A bench robot stands on rubber feet 4 mm high, and can also be bolted down to a table with M6 threads. Tightening the bolts must not bend its floor plate or crush the feet. Design the piece that carries each bolt's preload from the floor plate to the table.

The floor is 3 mm aluminium with a 9 mm hole at each bolt; take its underside as datum. A bolt may be tightened to 5 kN. When the robot stands free, only the feet may touch the table. When bolted, the feet may be squeezed by 0.4 mm. The piece must stay on the floor plate when the robot is lifted, and nothing may stand above the plate, where the bolt's washer sits. Each robot takes four, so 1,200 a year.

The feet fix the height: 4 - 0.4 = 3.6 mm below the floor. Standing free, the bush hangs 0.4 mm clear of the table; bolted, it lands and takes the rest of the preload.

It is turned from 6061 bar in one chucking. The outside is 14 mm. Around the floor's 9 mm hole that leaves 90 mm² of contact, so 5 kN gives 55 MPa, well within what both aluminium pieces bear.

An 8.8 mm spigot centres it in the hole with 0.1 mm all round for epoxy, which keeps it on the plate. The spigot is 2.5 mm long and ends 0.5 mm below the floor's top, so the washer presses on the plate. The bore is 6.6 mm, normal clearance for M6, and a 0.5 mm chamfer leads the spigot in.

The part in FreeCAD (millimetres):

```python
"""Bench bush."""

import FreeCAD as App
import Part
from FreeCAD import Vector

M6_CLEAR = 6.6
FOOT_H = 4
BUSH_D = 14
BUSH_SPIGOT = 8.8
BUSH_SPIGOT_L = 2.5
FOOT_SQUEEZE = 0.4  # bolted down, the feet give this much and the bushes land on the bench
BUSH_H = FOOT_H - FOOT_SQUEEZE
LEAD_IN = 0.5
BUSH_PROFILE = [(BUSH_SPIGOT / 2 - LEAD_IN, BUSH_SPIGOT_L), (BUSH_SPIGOT / 2, BUSH_SPIGOT_L - LEAD_IN), (BUSH_SPIGOT / 2, 0),
                (BUSH_D / 2, 0), (BUSH_D / 2, -BUSH_H)]

points = [Vector(r, 0, z) for r, z in [(M6_CLEAR / 2, -BUSH_H), *BUSH_PROFILE[::-1], (M6_CLEAR / 2, BUSH_SPIGOT_L)]]
profile = Part.Face(Part.makePolygon(points + points[:1]))
bush = profile.revolve(Vector(0, 0, 0), Vector(0, 0, 1), 360)

result = bush
Part.show(result)
```
